Inside an electromagnetic flow meter, water passes between two electrodes and across a magnetic field. Please design the duct for it. It must insulate the electrodes, and it carries no pipe load.

The datum is the electrode plane on the pipe axis. Steel sockets of 19.2 mm bore have their floors 30 mm either side, with 2 mm O-ring cord in 22 mm grooves centred at 27.2 mm. The pipe bore is 15 mm. The outlet socket has a slot on top, 3.2 mm wide, from 23 to 25 mm.

Electrodes enter level from both sides: 3 mm shanks, 3 × 1.5 mm O-rings, 7 mm heads seated 11 mm off axis. Pole shoes, 14 mm along the pipe and 16 mm across, lie above and below; a smaller gap between them gives more signal. Board carriers with 19.3 mm bores and 3.2 mm top keyways occupy 17 to 23 mm at each end, and pass 40 N lengthwise.

Flow is 0.4 to 2.8 m³/h of water-glycol, -10 to 70 °C, tested at 24 bar. Annual quantity: 2,000.

The weak signal at 0.4 m³/h decides the shape. A 15 mm round bore would give only 0.63 m/s there, so the middle 14.4 mm is flattened to 9 mm high, with 10 mm ramps either side. The area falls to about 120 mm², the speed rises to 0.92 m/s, and the pole shoes come closer on flats 15 mm apart. The price is some pressure loss.

PEEK insulates and is strong enough. The throat's widest flat, 11.3 mm across and 2.9 mm thick, sees 2.4 × 11.3² / (2 × 2.9²) = 18 MPa at 24 bar. Moulding makes throat, bosses, ribs and keys in one piece, which pays at 2,000 a year. The bore tapers from both ends to the electrodes, so two cores can draw out.

Glands of 5.4 mm squeeze the electrode rings by 20 %. Ribs 22 mm in diameter seat the carriers. The 19 mm ends stop 0.4 mm short of the socket floors, leaving room for growth with heat. Only the outlet key reaches its fitting, and it sets the electrodes level.

The part in CadQuery (millimetres):

```python
"""Measuring tube."""

from math import radians, tan
import cadquery as cq

SHELL_L = 88
STEP_T = 2
PLATE_X = SHELL_L / 2 - STEP_T
PLAY, MOULD_PLAY = 0.1, 0.3  # round each electrode, on the radius, and at the end of the outlet key
LEAD_IN = 0.4
DRAFT = tan(radians(0.6))
BORE = 15
INNER_L = 19
SOCKET_L = 7
KEY_W = 3
KEY_TOP = 11
KEY_SLOT = 2
TUBE_D, TUBE_WALL, THROAT_H, THROAT_L, RAMP_L, END_PLAY = 19, 3, 9, 14.4, 10, 0.4
SOCKET_X = PLATE_X - INNER_L
TUBE_END = SOCKET_X + SOCKET_L - END_PLAY
TUBE_FLAT = THROAT_H / 2 + TUBE_WALL
BOSS_D, BOSS_Y, GLAND_D, GLAND_L = 9, 11, 5.4, 2
ELECTRODE_D = 3
POST_X = 20
HUB_L = 2 * (SOCKET_X - POST_X)
CARRIER_SEAT = POST_X - HUB_L / 2


def throat_flats(height, slope=0):
    """What the flattened throat and its ramps take off a round tube, above and below."""
    start, end, top = THROAT_L / 2, THROAT_L / 2 + RAMP_L, height + (BORE - THROAT_H) / 2
    return (
        cq.Workplane("XZ")
        .polyline([(0, height), (start, height + slope * start), (end, top), (0, top + 5), (-end, top), (-start, height + slope * start)])
        .close()
        .extrude(TUBE_D, both=True)
        .mirror("XY", union=True)
    )


def tube_channel():
    channel = (  # it tapers from both ends to the electrodes
        cq.Workplane("XZ")
        .polyline([(-TUBE_END, 0), (-TUBE_END, BORE / 2), (0, BORE / 2 - DRAFT * TUBE_END), (TUBE_END, BORE / 2), (TUBE_END, 0)])
        .close()
        .revolve(360, (0, 0, 0), (1, 0, 0))
    )
    return channel.cut(throat_flats(THROAT_H / 2, DRAFT))


tube = (
    cq.Workplane("XZ")
    .moveTo(-TUBE_END, 0)
    .lineTo(-TUBE_END, TUBE_D / 2 - LEAD_IN)
    .lineTo(-TUBE_END + 1, TUBE_D / 2)
    .lineTo(-CARRIER_SEAT, TUBE_D / 2)
    .lineTo(-CARRIER_SEAT, BORE / 2 + TUBE_WALL)
    .lineTo(CARRIER_SEAT, BORE / 2 + TUBE_WALL)
    .lineTo(CARRIER_SEAT, TUBE_D / 2)
    .lineTo(TUBE_END - 1, TUBE_D / 2)
    .lineTo(TUBE_END, TUBE_D / 2 - LEAD_IN)
    .lineTo(TUBE_END, 0)
    .close()
    .revolve(360, (0, 0, 0), (1, 0, 0))
    .cut(throat_flats(TUBE_FLAT))
)

for side in (-1, 1):  # ribs that seat the carriers
    tube = tube.union(
        cq.Workplane("YZ").workplane(offset=side * CARRIER_SEAT).circle(TUBE_D / 2 + 1.5).extrude(-side * 1.5)
    )

key_from = CARRIER_SEAT - 1.5
for side, key_to in ((-1, SOCKET_X - END_PLAY), (1, SOCKET_X + KEY_SLOT - MOULD_PLAY)):
    tube = tube.union(
        cq.Workplane("XY")
        .workplane(offset=BORE / 2)
        .center(side * (key_from + key_to) / 2, 0)
        .rect(key_to - key_from, KEY_W)
        .extrude(KEY_TOP - BORE / 2)
    )

# bosses, rounded where they meet the tube
tube = tube.union(cq.Workplane("XZ").circle(BOSS_D / 2).extrude(BOSS_Y, both=True))
tube = tube.edges("%BSPLINE").fillet(LEAD_IN)

# electrode holes and their glands
tube = tube.cut(cq.Workplane("XZ").circle(ELECTRODE_D / 2 + PLAY).extrude(BOSS_Y, both=True))
for plane in ("XZ", "ZX"):
    tube = tube.cut(cq.Workplane(plane).workplane(offset=BOSS_Y).circle(GLAND_D / 2).extrude(-GLAND_L))

result = tube.cut(tube_channel())
```
